Inside each shin of a toy robot one hidden part runs from knee to ankle and carries the load; two bonded plastic shells go round it. Datum: the knee's axis, along x; z up, y to the rear.

Above, a tongue 3 mm thick with an eye 9.6 mm across bends 60 degrees on a pressed 5 × 8 mm steel pin. The eye may carry a gate stub of up to 0.5 mm at its lowest point.

The shells meet at y 0. Their 2 mm pegs cross at x ±5.5, z −7.5, between bosses 2.4 mm apart. Below z −11 they leave a round hole of 3.6 mm.

The foot's two halves close on a ball centred at z −16.2, in a 6.2 mm seat with a lip 5.2 mm across above it. A 3.5 × 1.5 O-ring on the ball's lower half brakes it. The foot tilts 20 degrees.

Worst load: 50 N down one leg. Yearly: 400,000.

All the leg's load passes through this piece and one end of it is a bearing, so it is moulded in acetal, which is tough and slides well.

The fork is 7 mm wide with a 3.2 mm gap, which leaves cheeks of 1.9 mm for the pin. Its floor lies 5.4 mm under the axis. The eye's radius is 4.8, so 0.6 mm stays free for the gate stub.

A cross plate, 15.2 × 4.2 × 2.4 mm, fits between the shells' bosses, and their pegs pass through it. The shells can't slide or turn on it.

A 3.5 mm stem runs through the shells' hole to a 6 mm ball. The ring's groove starts at the equator and goes down 1.9 mm, so the foot's lip, which bears above, never reaches it. The floor narrows from 3.8 mm by 10 degrees. With the core hole from the pole, which stops the ball sinking, 5.6 mm² is left at the narrowest. At 50 N that is 9 MPa.

CAD program (build123d, mm):

```python
"""Shin link. The knee's fork and the ankle's ball."""

import math
from build123d import *

LEFT = 1
RIGHT = -1
ALONG_X, ALONG_Y, ALONG_Z = Plane.YZ, Plane((0, 0, 0), (-1, 0, 0), (0, 1, 0)), Plane.XY
DRAFT = 1
KNEE_Z = 30
ANKLE_Z = 13.8
BALL_D = 6
STEM_D = 3.5
NECK_BALL_D = 7
PLAY = 0.2
GROOVE_W = 1.9
STRETCH = 0.3
GROOVE_TAPER = 10
RING_BORE = 4.5
ANKLE_RING_BORE = 3.5
SOCKETS = {"neck": (NECK_BALL_D, RING_BORE, 6, 32, 4.6), "ankle": (BALL_D, ANKLE_RING_BORE, 5.2, 24, 3.2)}  # ball, ring, lip, the mouth's flare, far opening
KNEE_PIN_D = 5
KNEE_EYE_D = 9.6
TONGUE_T = 3
PEG_D = 2
BOND_GAP = 0.15
LINK_T = 2.4
LINK_PEG_X = 5.5
LINK_PEG_Z = -7.5
LINK_BAR_W = 6
LINK_BAR_T = 3.9
LINK_BAR_END = -10.6
KNEE_FORK_W, KNEE_FORK_R, LINK_WING = 7, 3.9, 2.1
GATE_ROOM = 0.6  # under the knee's eye, for the stub of its gate


def tan(degrees):
    return math.tan(math.radians(degrees))


def post(plane, at, d, start, end, draft=0.0):
    """A round boss or hole of diameter d at start, which widens toward end by draft (narrows, if negative)."""
    base, length = Plane(plane.from_local_coords((*at, start)), plane.x_dir, plane.z_dir * math.copysign(1, end - start)), abs(end - start)
    return Solid.make_cone(d / 2, d / 2 + length * tan(draft), length, base) if draft else Solid.make_cylinder(d / 2, length, base)


def block(plane, at, w, h, r, start, end, draft=0.0):
    """The same for a rectangle with corner radius r."""
    grow = abs(end - start) * tan(max(draft, 0))
    wide_end, slim_end = (end, start) if draft > 0 else (start, end)
    with BuildPart() as part:
        with BuildSketch(plane.offset(wide_end)), Locations(at):
            RectangleRounded(w + 2 * grow, h + 2 * grow, r + grow) if r else Rectangle(w + 2 * grow, h + 2 * grow)
        extrude(amount=abs(end - start), dir=plane.z_dir * (slim_end - wide_end), taper=abs(draft))
    return part.solid()


def ball_core(joint, z, way):
    """A hole in the pole of a ball at height z, which keeps it from sinking. The ball's stem points up (way = 1) or down."""
    return post(ALONG_Z, (0, 0), SOCKETS[joint][0] / 4, z + way * 1.5, z - way * 30, DRAFT)


def ring_groove(joint, z, way):
    """It carries the ball's O-ring, a little stretched. Its floor leans as the socket does, so that the squeezed ring has room to bulge."""
    ball_d, bore = SOCKETS[joint][:2]
    end = z - way * GROOVE_W
    return post(ALONG_Z, (0, 0), ball_d + 1, z, end) - post(ALONG_Z, (0, 0), bore + STRETCH, z, end, -GROOVE_TAPER)


def fork(width, r, eye_d, pin_d, room=PLAY):
    """Two cheeks about a hinge pin along x, on a base. They only guide the tongue, and leave room under its eye."""
    floor = eye_d / 2 + room
    with BuildPart() as part:
        with BuildSketch(ALONG_X):
            Circle(r)
            Rectangle(2 * r, eye_d / 2 + 1.6, align=(Align.CENTER, Align.MAX))
        extrude(amount=width / 2, both=True)
        Box(TONGUE_T + PLAY, 10, 2 * floor, mode=Mode.SUBTRACT)
        chamfer([e for e in edges().filter_by(GeomType.CIRCLE) if abs(e.center().X) < width / 2 - 0.1], 0.3)  # leads the tongue in
        add(post(ALONG_X, (0, 0), pin_d, -width, width), mode=Mode.SUBTRACT)
    return part.part


LINK_PEGS = [(side * LINK_PEG_X, LINK_PEG_Z) for side in (LEFT, RIGHT)]

with BuildPart() as part:
    add(fork(KNEE_FORK_W, KNEE_FORK_R, KNEE_EYE_D, KNEE_PIN_D, GATE_ROOM))
    add(block(ALONG_Y, (0, LINK_PEG_Z), 2 * (LINK_PEG_X + LINK_WING), 2 * LINK_WING, 1.8, -LINK_T / 2, LINK_T / 2))
    add(block(ALONG_Z, (0, 0), LINK_BAR_W, LINK_BAR_T, 0.6, -KNEE_EYE_D / 2 - 1, LINK_BAR_END))
    add(post(ALONG_Z, (0, 0), STEM_D, LINK_BAR_END, ANKLE_Z - KNEE_Z))
    with Locations((0, 0, ANKLE_Z - KNEE_Z)):
        Sphere(BALL_D / 2)
    add([post(ALONG_Y, at, PEG_D + BOND_GAP, -2, 2) for at in LINK_PEGS], mode=Mode.SUBTRACT)
    add([ring_groove("ankle", ANKLE_Z - KNEE_Z, 1), ball_core("ankle", ANKLE_Z - KNEE_Z, 1)], mode=Mode.SUBTRACT)

result = part.part
```
